- The pin of a passive joint in a robot's leg: a link's eye swings between two nylon cheeks.
- The stack along the pin, from the outboard end: steel bush 9.5 mm, bearing ring 7, spacer 26, bearing ring 7, steel bush 10. All have 8 mm bores except the spacer, 8.2.
- The whole stack must be clamped solid, without squeezing the nylon, and come apart for service.
- Recesses: 14 mm wide and at least 4.5 deep, down to the bush, at the outboard end, 17 mm wide at the other, where a standard washer and lock nut go on.
- Worst load: 1,200 N across the middle, when the leg runs into its end stop. Each bearing's centre is at most 8.5 mm from the middle of its bush.
- Indoors, 20 a year.

Clamping a 59.5 mm stack calls for a shoulder bolt: a head at one end, a thread at the other, and a ground shank between.

The shank is 7.98 mm, an easy push through 8 mm bores. At the end stop it bends by 600 N × 8.5 mm = 5.1 N m, or 102 MPa, low for 42CrMo4. The steel is hardened and ground so that the rings do not wear it, and then blackened.

The shank ends 58.1 mm under the head, 1.4 short of the stack, so the nut always clamps the rings and never runs onto the shoulder. The thread is M6. At 4 N m it pulls with about 3.3 kN, which is 200 MPa in the 4.6 mm relief, the thinnest section.

The threaded end, relief included, is 12.5 mm long, to suit its lock nut. It reaches 11.1 mm beyond the stack; a 1.6 mm washer and a nut to ISO 7040, up to 8 mm high, take 9.6, so it stands 1.5 mm out of the nut. An end of 10.5 mm would stop 0.5 mm short of the nut's outer face, and the nut's nylon ring would not grip fully.

The head is 13 mm across and 4.5 high, so it sinks into its recess, where no spanner reaches. It therefore has a 4 mm hexagon socket.

The part in CadQuery (millimetres):

```python
"""Short pivot pin."""

import math

import cadquery as cq

LEAD_IN = 0.5
PIVOT_D, PIVOT_PLAY, PIVOT_HEAD, PIVOT_THREAD = 8, 0.02, (13, 4.5), (6, 12.5)  # the thread's length includes its relief, and passes washer and lock nut
PIVOT_SOCKET, PIVOT_RELIEF, PIVOT_DRAW = (4, 3), (4.6, 2), 1.4  # hexagon socket, thread relief, room to clamp
COLLAR_BUSH = 9.5
PLAIN_BUSH = 10
EYE = (84, 124)  # end faces of this pin's eye, measured outward from the robot's middle
SHORT_SEATS = (EYE[0] - PLAIN_BUSH, EYE[1] + COLLAR_BUSH)  # where washer and head bear


def turned(profile):
    """A profile of (diameter, height) turned about Z."""
    return (
        cq.Workplane("XZ")
        .polyline([(d / 2, z) for d, z in profile])
        .close()
        .revolve(360, (0, 0, 0), (0, 1, 0))
    )


seats = SHORT_SEATS

(head, high), (thread, long), (neck, wide) = PIVOT_HEAD, PIVOT_THREAD, PIVOT_RELIEF
d, end = PIVOT_D - PIVOT_PLAY, seats[0] - seats[1] + PIVOT_DRAW

pin = turned([(0, high), (head - 1, high), (head, high - 0.5), (head, 0), (d, 0), (d, end + LEAD_IN), (d - 2 * LEAD_IN, end), (neck, end), (neck, end - wide),
              (thread, end - wide), (thread, end - long + 0.7), (thread - 1.4, end - long), (0, end - long)])
socket = (
    cq.Workplane("XY", origin=(0, 0, high))
    .polygon(6, PIVOT_SOCKET[0] / math.cos(math.pi / 6))
    .extrude(-PIVOT_SOCKET[1])
)
drill = turned([(0, high), (PIVOT_SOCKET[0], high), (PIVOT_SOCKET[0], high - PIVOT_SOCKET[1] - 0.5), (0, high - PIVOT_SOCKET[1] - 1.2)])

result = pin.cut(socket).cut(drill)
```
